On the outside of a robot's elbow, a levelling plate swings on the elbow's axis. The arm needs a stub for it, which also closes the elbow's bearing.

Distances are outward from the ear's face, in mm.
- Ear: 110 H7 bore with the bearing 6 mm down; eight M8 threads on a 150 circle, for screws of class 12.9; a shaft's head, 85 across, stands 2 mm proud
- Plate: near face at 23; lip seal for a 78 shaft from 24 to 34
- Two bearings of 60 bore: inner rings from 35 to 58 and 66 to 89, clamped by an M60 × 2 locknut 13 wide; a cap's roof at 108
- Grease pumped in under that cap must reach the elbow's bearing
- Estimated peak loads, any direction: 38 kN at 104 and 14 kN at −8
- Yearly need: 150

The stub is loaded like a short cantilever. Its worst section is the step at 35 mm, where 38 kN × 69 mm and 14 kN × 43 mm add up to at most 3.2 kN m. On a 60 mm journal that is about 150 MPa, with a notch beside it, so I take heat-treated 42CrMo4. A sharp inner corner at this step would invite a fatigue crack, so it has a 1 mm radius, which clears the bearing's own 1.5 mm corner.

One turned piece does everything. A 5.5 mm spigot centres it in the ear. The 176 × 12 mm flange takes the screws and thickens to 21 mm inside them, ending 2 mm short of the plate. Then come the 78 mm seal track, the 60 mm journal and the thread, up to 104 mm. A 96 mm recess clears the shaft's head, and a 16 mm bore leads the grease through.

The screws are the weak spot. Eight M8 hold about 34 kN by friction. In an emergency stop the flange may slip by its 0.06 mm of play until the spigot bears.

CAD program (build123d, mm):

```python
"""Plate trunnion. Closes the elbow's far bearing, leads grease to it from the plate's cap, and carries the elbow plate."""

import math
from typing import NamedTuple
from build123d import *

def polar(radius, angle):
    return radius * math.cos(math.radians(angle)), radius * math.sin(math.radians(angle))


class Pivot(NamedTuple):
    """One size of passive pivot: tapered roller bearing with the room for its cage, locknut, spacer, lip seal with the lip that it stops on, cap and its screws, shim."""
    bore: float
    outside: float
    width: float
    cup: float
    cage: float
    nut_d: float
    nut_width: float
    nut_face: float
    pitch: float
    sleeve_d: float
    seal_d: float
    seal_width: float
    lip_d: float
    cap_d: float
    cap_flange: float
    cap_dome: float
    cap_height: float
    cap_spigot: float
    screw: float
    screw_length: float
    screws: int
    circle: float
    shim: tuple


SLIP = 0.02
WIDE_PLAY = 0.12
EDGE_BREAK = 0.5  # depth of a countersink at a hole's mouth, where one is asked for
CLEARANCE = {3: 3.4, 4: 4.5, 5: 5.5, 6: 6.6, 8: 9, 10: 11, 12: 13.5, 16: 17.5, 20: 22}
ELBOW_PIVOT = Pivot(70, 110, 25, 19, 5, 92, 14, 85, 2, 78, 100, 10, 92, 176, 10, 122, 21, 6, 8, 25, 8, 150, (70, 90))
WRIST_PIVOT = Pivot(60, 95, 23, 17.5, 4, 80, 13, 73, 2, 67, 85, 8, 78, 152, 9, 106, 20, 5, 8, 25, 6, 130, (60, 75))
ELBOW_EAR = 190
SHIM = 0.5
PLATE_BEARINGS_Y, PLATE_SHOULDER, TRUNNION_FLANGE = 225, 8, 12
ROOT_RADIUS = 1  # in the inner corner where the journal meets its shoulder; the bearing's own corner is 1.5


def circle_of(place, diameter, count, start=0.0):
    return [place * Pos(*polar(diameter / 2, start + k * 360 / count)) for k in range(count)]


def half_section(points):
    """A sketch beside the z axis through (diameter, z) points."""
    return Face(Wire.make_polygon([(d / 2, 0, z) for d, z in points]))


def spun(points, place=Location()):
    return place * Solid.revolve(half_section(points), 360, Axis.Z)


class Drilling(NamedTuple):
    """A hole that goes in against its place's z. size: of the thread, if it has a length of thread, or of the reamer; sink: the diameter of its countersink."""
    place: Location
    d: float
    depth: float
    size: float = 0
    thread: float = 0
    point: float = 0.3
    sink: float = 0


def drilled(places, d, depth):
    return [Drilling(at, d, depth) for at in places]


def cleared(places, screw, depth):
    return drilled(places, CLEARANCE[screw], depth)


def drill(holes):
    """Drills the holes into the part that is being built; threads are plain at their major diameter."""
    tools = []
    for hole in holes:
        wide = hole.thread or hole.depth - 0.5
        upper = [(hole.size, 1), (hole.size, -wide), (hole.d, -wide)] if hole.size else [(hole.d, 1)]
        if hole.sink:
            upper[:1] = [(hole.sink, 1), (hole.sink, 0), (upper[0][0], -EDGE_BREAK)]
        tools.append(spun([(0, 1), *upper, (hole.d, -hole.depth), (0, -hole.depth - hole.point * hole.d)], hole.place))
    add(tools, mode=Mode.SUBTRACT)


class Turned(NamedTuple):
    """A turned piece from z = start: outside and inside as steps of (diameter, up to z), a third number for a larger chamfer at a step's far end."""
    start: float
    outside: list
    inside: list = []
    edge: float = 1.0

    @property
    def end(self):
        return self.outside[-1][1]

    def contour(self, inner=False):
        """(diameter, z) from start to end, with every outside corner chamfered."""
        steps, way = (self.inside, -1) if inner else (self.outside, 1)
        points, z = [], self.start
        for k, (d, to, *large) in enumerate(steps):
            before = steps[k - 1][0] if k else None
            after = steps[k + 1][0] if k + 1 < len(steps) else None
            for level, other, along, size in ((z, before, 1, self.edge), (to, after, -1, large[0] if large else self.edge)):
                proud = d > 0 and (other is None or (d - other) * way > 2.5 * size)
                points += [(d - 2 * way * size, level), (d, level + along * size)][::along] if proud else [(d, level)]
            z = to
        return points

    def section(self):
        inside = self.contour(True) if self.inside else [(0, self.start), (0, self.end)]
        points = self.contour() + inside[::-1]
        if self.inside and 0 in (self.inside[0][0], self.inside[-1][0]):
            points = [p for k, p in enumerate(points) if p != points[k - 1]]
        return half_section(points)


PLATE_SHOULDER_Y = PLATE_BEARINGS_Y + WRIST_PIVOT.width  # both cups stop on a shoulder in the middle of the hub
PLATE_HUB_Y = PLATE_SHOULDER_Y + PLATE_SHOULDER + WRIST_PIVOT.width + WRIST_PIVOT.cap_spigot


def flange_holes(pivot, flange):
    return cleared(circle_of(Pos(0, 0, flange), pivot.circle, pivot.screws), pivot.screw, flange + 2)


def seat_and_thread(pivot, nut):
    """The steps of a shaft up to its end, for a locknut that bears at this level."""
    return [(pivot.bore - SLIP, nut - 4), (pivot.bore, nut + pivot.nut_width + 2, 1.5)]


PLATE_NUT = PLATE_HUB_Y - WRIST_PIVOT.cap_spigot - ELBOW_EAR
TRUNNION = Turned(SHIM - ELBOW_PIVOT.cap_spigot, [(ELBOW_PIVOT.outside - WIDE_PLAY, 0), (ELBOW_PIVOT.cap_d, TRUNNION_FLANGE), (ELBOW_PIVOT.cap_dome, 21), (ELBOW_PIVOT.sleeve_d, PLATE_BEARINGS_Y - ELBOW_EAR),
                                            *seat_and_thread(WRIST_PIVOT, PLATE_NUT)], [(ELBOW_PIVOT.nut_d + 4, 4), (16, PLATE_NUT + WRIST_PIVOT.nut_width + 2)])
TRUNNION_HOLES = flange_holes(ELBOW_PIVOT, TRUNNION_FLANGE)
shape = TRUNNION
holes = TRUNNION_HOLES

with BuildPart() as part:
    revolve(shape.section(), Axis.Z)
    shoulder = PLATE_BEARINGS_Y - ELBOW_EAR
    rims = part.edges().filter_by(GeomType.CIRCLE).filter_by_position(Axis.Z, shoulder - 0.1, shoulder + 0.1)
    fillet(rims.sort_by(SortBy.LENGTH)[0], ROOT_RADIUS)  # the smaller circle is the journal's root
    if holes:
        drill(holes)

result = part.part
```
